Two of these hold the drive spindle of a belt conveyor square to its frame while the belt pulls the spindle's carrier toward that frame. Taking the spindle's axis as datum, the carrier's crossbar has its flat face 25 mm back, and the frame's milled aluminium end is 46 mm back. In that end, 62 mm either side of the centreline and 5.75 below the axis, opens a channel 12 wide and 9.5 high with 2.5 mm walls above and below. The crossbar has a 4.1 mm hole for an M4 screw on the same centre, and the screw stands 6.2 mm out of the flat face. The piece must also set the carrier's height within 0.3 mm, but not its sideways position. The returning belt passes 16 below the axis. In the worst case the full 350 N comes on one piece. We need 4,000 a year, for dry indoor use.

The distance between the two faces sets the squareness, so I want seat and shoulder cut in one chucking. That makes it a turned part, in free-cutting steel with zinc plating.

The body is 12 mm in diameter and 21 mm long, which fills the gap from crossbar to frame. Since the channel is also 12 mm wide, the shoulder bears only on the walls above and below it, on two segments of about 6 mm² each. With all 350 N on one stop that is 28 MPa, which the aluminium end bears.

A nose 9.2 mm in diameter and 6 mm long enters the 9.5 mm channel. It leaves 0.3 mm in height, 0.15 either way, and 1.4 mm each way sideways. The screw's play in its 4.1 mm hole adds about 0.05 either way, so height is set to 0.2 mm either way and width stays free. The M4 thread is 8 mm deep in the seat end. The body's underside is 11.75 mm below the axis, 4.25 mm clear of the belt.

CAD program (build123d, mm):

```python
"""Drive stop. The belt draws its shoulder against the frame's end, which squares the drive spindle; its nose in the rack channel sets the height.
z = 0 is the seat on the crossbar, 25 mm back from the spindle's axis; +z points to the frame, along the channel's centre."""

from math import hypot
from build123d import *

UP = (0, 0, 1)
PITCH = {3: 0.5, 4: 0.7, 5: 0.8, 6: 1, 8: 1.25}
EDGE = 0.5
SPINDLE_Y = 596
FRAME_L = 1100
LINK_AT = 21
LINK_T = 8
DRIVE_STOP_D, DRIVE_STOP_L = 12, SPINDLE_Y - LINK_AT - LINK_T / 2 - FRAME_L / 2  # from the link, which is the carrier's crossbar, to the frame's milled end
DRIVE_STOP_NOSE, DRIVE_STOP_PLAY, DRIVE_STOP_THREAD = 6, 0.3, 8  # the nose lies between the rack channel's floor and roof, and is free sideways
RACK_W = 9  # racks slide in the same channel at the frame's other end
CHANNEL_H = RACK_W + 0.5


def aim(at, way, across=None):
    """A place whose z points along way."""
    return Plane(origin=at, z_dir=way, x_dir=across).location


def outline(points, radius=0.0):
    """A closed outline; radius rounds every corner, a point's third number only that corner."""
    clockwise = sum(a[0] * b[1] - a[1] * b[0] for a, b in zip(points, points[1:] + points[:1])) < 0
    with BuildSketch() as sketch:
        with BuildLine():
            Polyline([p[:2] for p in (points[::-1] if clockwise else points)], close=True)
        make_face()
        for r in sorted({p[2] if len(p) > 2 else radius for p in points} - {0}):
            spots = [p for p in points if (p[2] if len(p) > 2 else radius) == r]
            fillet([v for v in sketch.vertices() if any(hypot(v.X - p[0], v.Y - p[1]) < 0.001 for p in spots)], r)
    return sketch.sketch


def turned(profile, mode=Mode.ADD):
    """Revolves (radius, z) points about z."""
    revolve(Plane.XZ * outline(profile), Axis.Z, mode=mode)


def holes(places, way, d, depth, sink=0.0, pilot=None):
    """Holes from places along way, with a 90 degree countersink or a deeper pilot (d, depth) that ends in a drill's point."""
    profile = [(0, 0), (sink / 2, 0), (d / 2, (sink - d) / 2)] if sink else [(0, 0), (d / 2, 0)]
    profile += [(d / 2, depth)]
    profile += [(pilot[0] / 2, depth), (pilot[0] / 2, pilot[1]), (0, pilot[1] + 0.3 * pilot[0])] if pilot else [(0, depth)]
    with BuildPart(mode=Mode.PRIVATE) as tool:
        turned(profile)
    with Locations([aim(p, way) for p in places]):
        add(tool.part, mode=Mode.SUBTRACT)


def tapped(places, way, d, depth):
    """Blind tapped holes, drilled three pitches deeper."""
    holes(places, way, d, depth, pilot=(d - PITCH[d], depth + 3 * PITCH[d]))


r, nose, end = DRIVE_STOP_D / 2, (CHANNEL_H - DRIVE_STOP_PLAY) / 2, DRIVE_STOP_L + DRIVE_STOP_NOSE
with BuildPart() as piece:
    turned([(0, 0), (r - EDGE, 0), (r, EDGE), (r, DRIVE_STOP_L), (nose, DRIVE_STOP_L), (nose, end - EDGE), (nose - EDGE, end), (0, end)])
    tapped([(0, 0, 0)], UP, 4, DRIVE_STOP_THREAD)

result = piece.part
```
